A foam float is held on an underwater vehicle by a single screw, and foam crushes under a screw head. Design the piece that stands between them.

Take the saddle pad under the float as z = 0. It is 20 mm wide across the vehicle, but only 10 mm fore and aft. A stainless steel post, 10 mm in diameter, rises from its middle to z = 50.5. The screw goes into the top of the post, and its 19 mm head pulls down on whatever stands there. The foam is 51 mm thick at this point. Its hole can be bored to suit you, up to 18 mm.

People will lift the vehicle by its float: allow 90 N along the post or sideways. The float comes off at every service, so the piece must stay in the foam and slide easily over the post. Fresh or brackish water. 20 a year.

The screw's pull has to go into something stiff, so this is a plain aluminium sleeve, drilled and parted from bar, anodised and then glued into the foam. Bare aluminium would corrode against the stainless post in brackish water, and the crust would jam the sleeve on it.

It is 51 mm long, flush with the foam and 0.5 mm taller than the post. The screw head therefore lands on the sleeve and clamps it to the pad; on a sleeve shorter than the post it would stop on the post and leave the float loose. The bore is wider than the pad is fore and aft, so the sleeve stands on the pad only to either side of the post, on about 59 mm². A screw pull of 1 kN presses there with 17 MPa, which aluminium bears easily.

The bore is 10.2 mm, 0.1 mm clear of the post all round. The outside is 15.8 mm, which fits under the head and leaves a 2.8 mm wall. It also spreads a side load: 90 N over 15.8 by 51 mm presses the foam with 0.11 MPa, where the bare post would give 0.18 MPa. Small chamfers at both ends help it into the glued hole.

The model, in CadQuery:

```python
"""Float liner."""

import cadquery as cq

ROOF_Z = 148
LINER_D = 15.8
LINER_BORE = 10.2
KNOB_Z = 199

result = (
    cq.Workplane("XY")
    .circle(LINER_D / 2)
    .extrude(KNOB_Z - ROOF_Z)
    .edges("%CIRCLE")
    .chamfer(0.3)
    .faces(">Z")
    .workplane()
    .hole(LINER_BORE)
)
```
